- Where a slotted mast post passes through the lid of an electronics box, its open slots would lead dust inside. This piece blocks one slot.
- Post: 30 × 30 profile. The slot's mouth is 8.2 wide through a 2.1 lip. Behind it the groove is 16.6 wide and narrows to 9.2 at its floor, 9 below the post's face.
- Lid: 3 thick, on a seal 1 thick. Lid and seal close round three of the post's flat faces, and the seal presses on them. The fourth, outer face lies against the box's side panel, whose top edge is level with the seal's underside.
- The piece can be slid down the slot from the post's free top end before anything is mounted there.
- No load, no motion; fine abrasive dust, indoors.
- Two posts with four slots each: 16 a year.

Dust has to be stopped in a groove wider than its own mouth, so a soft piece that fills the whole section works best. I cut it by laser from foam, to the groove's outline.

It is 0.3 mm larger than the groove on every side: 8.8 at the mouth and 17.2 behind the lip. The foam is thus always squeezed and needs no exact fit. Its outer end is not enlarged. It ends flush with the post's face, so the lid's seal, or the side panel at the outer slot, meets one unbroken surface.

The length is 8 mm. Lid and seal take 4 mm of that, and the rest reaches below them, so a small error in height leaves no gap. At the outer slot it is this lower 4 mm, behind the side panel, that keeps the dust out. The plug slides in from the top of the post and is glued, so that it stays at that height.

The model, in FreeCAD:

```python
"""Slot plug. Foam, cut a little wide: it stops a mast post's slot where that passes the lid."""

import math
import FreeCAD as App
import Part
from FreeCAD import Vector

PROFILE = {20: (6.2, 1.6, 11, 6.1, 1.5, 4.2, 1.5), 30: (8.2, 2.1, 16.6, 9, 2, 6.8, 2)}  # 20 x 20 slot 6, 30 x 30 slot 8
LARGE = 30
FOAM_HUG = 0.3
SLOT_PLUG_T = 8


def outline(points):
    """A face of straight sides."""
    corners = [Vector(x, y, 0) for x, y in points]
    return Part.Face(Part.makePolygon(corners + corners[:1]))


def groove(size, mouth):
    """The outline of the slot that looks along x, up to that distance from the bar's axis."""
    slot, lip, wide, deep, web, _, _ = PROFILE[size]
    half, slant = size / 2, web / math.sqrt(2)
    side = [(mouth, slot / 2), (half - lip, slot / 2), (half - lip, wide / 2), (wide / 2 + slant, wide / 2), (half - deep, half - deep - slant)]
    return side + [(x, -y) for x, y in side[::-1]]


profile = outline(groove(LARGE, LARGE / 2 - FOAM_HUG)).makeOffset2D(FOAM_HUG, join=2)
plug = profile.extrude(Vector(0, 0, SLOT_PLUG_T))

result = plug
Part.show(result)
```
